A cement mixer's drum is tilted with a handwheel. This piece joins the wheel's hoop to the locking disc at its centre. The datum is the disc's flat outer face, on the tilt axis; "out" is away from the mixer.

- The disc's face is 60 mm across and is welded to this piece. An M10 bolt passes through the centre and clamps both to the shaft.
- The hoop is 16 mm tube, bent to a centreline radius of 209 mm, its plane 41 mm out. It is welded on.
- Fixed guides for the lock stand below the axis, from 76 to 190 mm down, and reach to 7 mm short of the datum. The wheel turns past them, with the user's knuckles round the hoop.
- Load: 600 N along the rim, perhaps all at one point.
- The finished wheel hangs on a hook while it is coated.
- 20,000 a year.

One flat bar across the whole hoop makes two spokes and the centre in one stamping. It is mild steel, 44 × 6 mm, on edge to the turning force: 600 N at one end gives 107 N·m at the disc's edge, and 107 N·m / 1,936 mm³ is 55 MPa. The hoop's plane lies 38 mm out from the middle of the bar's thickness, so the same force also twists the arm: 600 N × 38 mm is 23 N·m, about 47 MPa of shear in the flat section. Together they come to less than 100 MPa, and mild steel yields at about 235 MPa.

The middle lies flat on the disc out to a radius of 110 mm, and so passes the guides by 7 mm. Each arm then cranks outward at 29 degrees and runs level again from 178 mm, in the plane of the hoop. That puts the hoop about 40 mm clear of the guides, room for knuckles. The bends have an inside radius of 9 mm, one and a half times the thickness.

The ends are cut round, to fit the hoop's inside for welding. The centre hole is 11 mm. A 6 mm hole in each arm takes the coating hook, and is no smaller than the sheet is thick, so it can be punched.

The part in CadQuery (millimetres):

```python
"""Spoke."""

import math
import cadquery as cq

M10_HOLE = 11
HAND_R = 209
HAND_D = 16
HAND_X = 514
SPOKE_W, SPOKE_T, SPOKE_KINKS = 44, 6, (110, 178)
SPOKE_HOLE, SPOKE_HOLE_R = 6, 150  # hangs the wheel for coating; as wide as the sheet is thick
DISC_T = 6
DISC_DISH = 18
ROD_X = 452
DISC_X = ROD_X - DISC_T / 2
SQUARE_X = DISC_X + DISC_DISH
SPOKE_X = SQUARE_X + DISC_T


def tan(degrees):
    return math.tan(math.radians(degrees))


out = HAND_X - SPOKE_X
slope = math.degrees(math.atan2(out - SPOKE_T / 2, SPOKE_KINKS[1] - SPOKE_KINKS[0]))
miter = SPOKE_T / 2 * tan(slope / 2)
side = [
    (SPOKE_KINKS[0] - miter, SPOKE_T),
    (SPOKE_KINKS[1] - miter, out + SPOKE_T / 2),
    (HAND_R, out + SPOKE_T / 2),
    (HAND_R, out - SPOKE_T / 2),
    (SPOKE_KINKS[1] + miter, out - SPOKE_T / 2),
    (SPOKE_KINKS[0] + miter, 0),
]

spoke_hole = (
    cq.Workplane(
        cq.Plane(
            origin=(SPOKE_HOLE_R, 0, SPOKE_T / 2 + (SPOKE_HOLE_R - SPOKE_KINKS[0]) * tan(slope)),
            normal=(-tan(slope), 0, 1),
        )
    )
    .circle(SPOKE_HOLE / 2)
    .extrude(SPOKE_T, both=True)
)

spoke = (
    cq.Workplane("XZ")
    .polyline(side + [(-x, z) for x, z in side[::-1]])
    .close()
    .extrude(SPOKE_W / 2, both=True)
    .intersect(cq.Workplane("XY").circle(HAND_R - HAND_D / 2).extrude(1.5 * out, both=True))
    # inside of the bends, then outside
    .edges("|Y")
    .edges("not(<Z or >Z)")
    .fillet(1.5 * SPOKE_T)
    .edges("|Y")
    .edges("<Z or >Z")
    .fillet(2.5 * SPOKE_T)
    .cut(cq.Workplane("XY").circle(M10_HOLE / 2).extrude(2 * SPOKE_T, both=True))
    .cut(spoke_hole)
    .cut(spoke_hole.mirror("YZ"))
)

result = spoke
```
